Four quadcopter arms, 7 mm thick, meet on the bottom plate, and this part holds them down from above. Measure in mm from the middle of the motor axes, y to the nose.

The front arms are about 35 wide and leave 15° ahead of sideways. The rear arms are about 38 wide and leave 47° back. M4 screws pass down at (±54, 147), (±48, -10), (0, 157.5) and (0, 42). M3 screws pass up at (±34, 182) and (±37.5, 46) into 6 mm posts that stand on this part.

Four M3 board screws, on a 30.5 square at y 99.5, come up through spacers 8 across and 7 high, and must be held by a thread here. Boards of 60 x 60 sit above.

A front arm brings 10 N m and a rear arm 14.5 N m. A full yaw twists the part between them with 13 N m, shared with the bottom plate. It works outdoors; 300 a year.

The couple from each arm needs a stiff lid right out to where the arm leaves, so the plate has four lobes, one over each root, joined by a waist 74 mm wide. Between the rear lobes it forks and follows the roots, because metal between them would hold nothing.

It is 2.5 mm 7075-T6, routed and anodised. The pockets are on the underside, 1.7 mm deep, so the boards look down on a smooth face. Bosses of 11 mm at the M4 screws and 9 mm at the posts and board screws keep full thickness where something bears.

Plain M3 threads in 2.5 mm would be short and soft, so the board holes are 4.25 mm seats for self-clinching nuts. These must be the hardened stainless kind for sheet up to 90 HRB, such as PEM SP: 7075-T6 has about 87, and the common kinds stop at 80 or less. Their shanks measure up to 4.22, so a 4.2 hole would be 0.02 too small for the largest: the seats are held to 4.25, +0.08 at most and nothing under. The board screws then draw this plate and the bottom plate onto the spacers as one beam. On each side a 6 mm rib runs from the front lobe's screw over the spacers to the rear post, for the twist.

CAD program (build123d, mm):

```python
"""Clamp plate."""

from build123d import *

PLATE = 2.5
UP = (0, 0, 1)
FLOOR = 0.8
RIM = 1.1  # stays at full thickness along every edge
RIB = 1.2
BEAM = 6  # the wide ribs that carry a yaw's twist through the waist
POCKET_CORNER = 1.7
SMALLEST_POCKET = 20  # mm2 that the cutter's centre can sweep
POST_BOSS = 9
BOLT_BOSS = 11
M3_CLEAR = 3.2
M4_CLEAR = 4.2
M3_NUT_SEAT = 4.25  # +0.08, nothing under: the self-clinching nuts' shanks measure up to 4.22


def pair(x, y):
    return [(x, y), (-x, y)]


def square(side, y):
    return pair(side / 2, y + side / 2) + pair(side / 2, y - side / 2)


FRONT_ROOT_POSTS = pair(34, 182)
REAR_ROOT_POSTS = pair(37.5, 46)
ROOT_POSTS = FRONT_ROOT_POSTS + REAR_ROOT_POSTS
FRONT_BOLTS = pair(54, 147)
REAR_BOLTS = pair(48, -10)
FRONT_KEY = (0, 157.5)  # a screw on the centre line keys the two roots that meet there
REAR_KEY = (0, 42)
ROOT_BOLTS = FRONT_BOLTS + REAR_BOLTS + [FRONT_KEY, REAR_KEY]
BOARD = 30.5  # M3 square of flight controllers, speed controllers and video transmitters
STACK_Y = 99.5
STACK = square(BOARD, STACK_Y)
FRONT_LOBE = [(59.5, 180.5, 2), (68, 140, 1)]
WAIST = [(37, 123, 20), (37, 68.5, 40)]  # takes the 13 N m of twist between front and rear arms in a full yaw
REAR_LOBE = [(65.5, 34, 1), (60.5, -21, 1)]
FORK = [(49.5, -27.5, 1), (27, -2.5, 8), (24, 14, 8), (13, 21.5, 8)]
BROW = [(28, 188.5, 3), (50.5, 187.5, 3)]
CLAMP_EDGE = [(21, 179, 4), *BROW, *FRONT_LOBE, *WAIST, *REAR_LOBE, *FORK]
CORE_RIBS = [[FRONT_KEY, FRONT_BOLTS[0], FRONT_ROOT_POSTS[0], FRONT_KEY, STACK[0], STACK[1]],
             [STACK[3], STACK[2], REAR_KEY, FRONT_KEY],
             [(0, 21), REAR_KEY, REAR_ROOT_POSTS[0], REAR_BOLTS[0], (24, 14), REAR_ROOT_POSTS[0]]]
CORE_BEAMS = [[FRONT_BOLTS[0], STACK[0], STACK[2], REAR_ROOT_POSTS[0]]]  # from root to root, over the spacers


def both_sides(half):
    """A right half and its mirror image, as one ring of corners."""
    return half + [(-x, y, r) for x, y, r in reversed(half) if x]


def outline(corners):
    """The face inside a ring of corners, each rounded to its own radius."""
    with BuildSketch() as shape:
        with BuildLine():
            Polyline([corner[:2] for corner in corners], close=True)
        make_face()
        for x, y, radius in corners:
            if radius:
                fillet(shape.vertices().sort_by_distance((x, y, 0))[0], radius)
    return shape.sketch


def grown(wire, distance):
    return Face(wire.offset_2d(distance))


def ribs(runs, width=RIB):
    """A bar from each point of a run to the next."""
    return [grown(Wire([Edge.make_line(a, b)]), width / 2) for run in runs for a, b in zip(run, run[1:])]


def mirrored(runs):
    return runs + [[(-x, y) for x, y in run] for run in runs if any(x for x, _ in run)]


def bosses(spots, d):
    return [Face(Wire.make_circle(d / 2, Plane((x, y, 0)))) for x, y in spots]


def pocket_wall(path, bay):
    """The wall that a cutter leaves when its centre runs round one boundary of a bay."""
    edges = [edge for edge in path.order_edges() if edge.length > 0.02]
    first = edges[0]
    outward = Vector(0, 0, -1 if bay.is_inside(first @ 0.5 + (first % 0.5).cross(Vector(0, 0, 0.01))) else 1)
    runs = [[edge @ t + (edge % t).cross(outward) * POCKET_CORNER for t in (0, 0.5, 1)] for edge in edges]
    wall = []
    for edge, (start, middle, end), (following, _, _) in zip(edges, runs, runs[1:] + runs[:1]):
        corner = (end - following).length > 0.02
        end = end if corner else following
        wall.append(Edge.make_three_point_arc(start, middle, end) if edge.geom_type == GeomType.CIRCLE else Edge.make_line(start, end))
        if corner:
            wall.append(Edge.make_tangent_arc(end, edge % 1, following))
    return Wire(wall)


def pockets(face, solid=()):
    """All of a face but its rims and the solid shapes, with round corners."""
    with BuildSketch() as room:  # for the cutter's centre
        add(grown(face.outer_wire(), -RIM - POCKET_CORNER))
        add([grown(window, RIM + POCKET_CORNER) for window in face.inner_wires()]
            + [grown(shape.outer_wire(), POCKET_CORNER) for shape in solid], mode=Mode.SUBTRACT)
    with BuildSketch() as cut:
        add([Face(pocket_wall(bay.outer_wire(), bay), [pocket_wall(island, bay) for island in bay.inner_wires()])
             for bay in room.faces() if bay.area > SMALLEST_POCKET])
    return cut.sketch


with BuildPart() as plate:
    plan = outline(both_sides(CLAMP_EDGE))
    extrude(plan, PLATE, dir=UP)
    with Locations(ROOT_BOLTS):
        Hole(M4_CLEAR / 2)
    with Locations(ROOT_POSTS):
        Hole(M3_CLEAR / 2)
    with Locations(STACK):
        Hole(M3_NUT_SEAT / 2)
    solid = (bosses(ROOT_BOLTS, BOLT_BOSS) + bosses(ROOT_POSTS + STACK, POST_BOSS)
             + ribs(mirrored(CORE_RIBS)) + ribs(mirrored(CORE_BEAMS), BEAM))
    extrude(pockets(plan.face(), solid), PLATE - FLOOR, dir=UP, mode=Mode.SUBTRACT)

result = plate.part
```
